The sliding spindle of a small lathe tailstock holds Morse 0 tools (DIN 228) and is moved by a turning nut, without turning itself. Measured back from the housing's front face, it runs in 12.7 mm bearings at 0 to 33 mm and 69 to 132 mm; a lock pad presses on it from above at 14 mm; a key 2.94 mm wide and 7.5 mm long, its tip 1.7 mm from the axis, stands at 82 mm; and the nut, left-hand Acme 12.7 × 2.54 mm, fills 132 to 154 mm. It needs at least 30 mm of travel with a stop at each end, takes 1 kN of end thrust and 1.8 N·m from the nut, and must let a drift push the tool out through the open space between the bearings; 500 a year, oiled weekly, among swarf.

Long screw-cutting and milling favour free-cutting steel, 11SMnPb30, turned from bar, with the outside and the socket ground. At 12.67 mm the spindle has 0.03 mm of clearance, and at least 1.7 mm of wall round the socket behind the nose.

The stops are cut into the piece. A 16 mm collar at the nose meets the housing going back. The keyway's floor lies 3.2 mm from the axis, but drops to 1.5 mm over the 44 mm where the key runs; the step at the rear of that track meets the key going forward. Travel is 35.6 mm.

The thread is 51 mm long and ends in a 5 mm relief, so that the tool runs out. The socket is 52 mm deep, and a 4.2 mm slot crosses its end. Wound back, the slot lies wholly between the bearings, where the drift goes in. The key's track ends 17 mm short of the slot, so the two never meet.

The model, in FreeCAD:

```python
"""Spindle.

z runs from its rear face to its nose, +x is the side where the key enters, and -y is up.
BARREL_FRONT (the housing's front face), SPINDLE_Y (the spindle's rear face) and PEG_Y (the key) are places
along the housing, counted forward, with the spindle at mid-travel: the housing's front face is then at z = 164.
"""

from math import radians, tan

import FreeCAD as App
import Part
from FreeCAD import Vector

CHAMFER = 0.8
BARREL_FRONT = 144
BORE, PITCH = 12.7, 2.54
FLANK, SCREW_ROOT, SCREW_TIP = 14.5, 9.9, 0.95  # left hand, so that a clockwise turn feeds forward
TURNS_BACK, TURNS_OUT = 7, 7  # 35.6 mm from stop to stop, on five threads or more
SPINDLE_Y, SPINDLE_D = -20, BORE - 0.03
PIP_D, PIP_H = 3.6, 0.6
KEYWAY_W, KEYWAY_FLOOR = 3, 3.2
TRACK_FLOOR = 1.5  # the keyway is deeper where the key runs, and the step is the forward stop
THREAD_L, RELIEF_W, RELIEF_D = 51, 5, 9.8
NOSE_D, NOSE_L, NOSE_NECK_D, NOSE_NECK_L = 16, 4, 12.3, 2  # this collar meets the barrel as the back stop
GAUGE_D, TAPER, SOCKET_L = 9.045, 1 / 19.212, 52  # Morse taper 0 socket to DIN 228
SOCKET_D = 6.9  # its end, 0.2 over the standard so that the grinding wheel runs out
TANG_W, TANG_FROM, TANG_TO = 4.2, 49, 64  # its slot for tang and drift (3.9 A13), measured from the nose
SHANK_L = 50
PEG_Y = 62
BLADE_L = 7.5
SPINDLE_L = BARREL_FRONT - SPINDLE_Y + TURNS_BACK * PITCH + NOSE_L
TRACK_FROM = PEG_Y - SPINDLE_Y - TURNS_OUT * PITCH - BLADE_L / 2
TRACK_TO = PEG_Y - SPINDLE_Y + TURNS_BACK * PITCH + BLADE_L / 2 + 1  # this end stays clear of the key
SPINDLE_SLOTS = [  # floor, width, start and end of the keyway, the key's track and the tang slot
    (KEYWAY_FLOOR, KEYWAY_W, -KEYWAY_W, TRACK_TO),
    (TRACK_FLOOR, KEYWAY_W, TRACK_FROM, TRACK_TO),
    (-BORE / 2 - 0.5, TANG_W, SPINDLE_L - TANG_TO, SPINDLE_L - TANG_FROM + TANG_W / 2),
]


def acme_groove(root_d, mouth_d, tip, start, end):
    """The turns of a left-hand Acme groove that crosses +x at z = start."""
    mouth = tip + abs(mouth_d - root_d) * tan(radians(FLANK))
    helix = Part.Wire(Part.makeHelix(PITCH, PITCH, root_d / 2, 0, True).Edges)
    profile = Part.makePolygon([
        Vector(root_d / 2, 0, -tip / 2),
        Vector(mouth_d / 2, 0, -mouth / 2),
        Vector(mouth_d / 2, 0, mouth / 2),
        Vector(root_d / 2, 0, tip / 2),
        Vector(root_d / 2, 0, -tip / 2),
    ])
    turn = helix.makePipeShell([profile], True, True)
    return [turn.translated(Vector(0, 0, start + k * PITCH)) for k in range(int((end - start) / PITCH) + 1)]


def make_slot(floor, width, start, end):
    """A round-ended slot along z, open towards +x."""
    r = width / 2
    a, b = Vector(floor, -r, start + r), Vector(floor, r, start + r)
    c, d = Vector(floor, r, end - r), Vector(floor, -r, end - r)
    outline = Part.Wire([
        Part.Arc(a, Vector(floor, 0, start), b).toShape(),
        Part.LineSegment(b, c).toShape(),
        Part.Arc(c, Vector(floor, 0, end), d).toShape(),
        Part.LineSegment(d, a).toShape(),
    ])
    return Part.Face(outline).extrude(Vector(NOSE_D, 0, 0))


body = Part.makeCylinder(SPINDLE_D / 2, SPINDLE_L - NOSE_L - NOSE_NECK_L)
neck = Part.makeCylinder(NOSE_NECK_D / 2, NOSE_NECK_L, Vector(0, 0, SPINDLE_L - NOSE_L - NOSE_NECK_L))
nose = Part.makeCylinder(NOSE_D / 2, NOSE_L, Vector(0, 0, SPINDLE_L - NOSE_L))
spindle = body.fuse(neck).fuse(nose)
end_edges = [e for e in spindle.Edges if not 1e-4 < e.CenterOfMass.z < SPINDLE_L - 1e-4]
spindle = spindle.makeChamfer(CHAMFER, end_edges)

pip = Part.makeCone(PIP_D / 2, PIP_D / 2 + PIP_H, PIP_H, Vector(0, 0, -PIP_H))
spindle = spindle.fuse(pip)

relief = Part.makeCylinder(BORE, RELIEF_W, Vector(0, 0, THREAD_L)).cut(
    Part.makeCylinder(RELIEF_D / 2, RELIEF_W, Vector(0, 0, THREAD_L))
)
spindle = spindle.cut(relief)

for floor, width, start, end in SPINDLE_SLOTS:
    spindle = spindle.cut(make_slot(floor, width, start, end))
spindle = spindle.removeSplitter()

spindle = spindle.cut(acme_groove(SCREW_ROOT, BORE + 0.4, SCREW_TIP, -PITCH, THREAD_L + 1))

socket = Part.makeCone(
    (GAUGE_D - SHANK_L * TAPER) / 2, GAUGE_D / 2, SHANK_L, Vector(0, 0, SPINDLE_L - SHANK_L)
)
socket_end = Part.makeCylinder(SOCKET_D / 2, SOCKET_L, Vector(0, 0, SPINDLE_L - SOCKET_L))
drill_point = Part.makeCone(
    0, SOCKET_D / 2, 0.3 * SOCKET_D, Vector(0, 0, SPINDLE_L - SOCKET_L - 0.3 * SOCKET_D)
)
spindle = spindle.cut(socket).cut(socket_end).cut(drill_point)

result = spindle
Part.show(result)
```
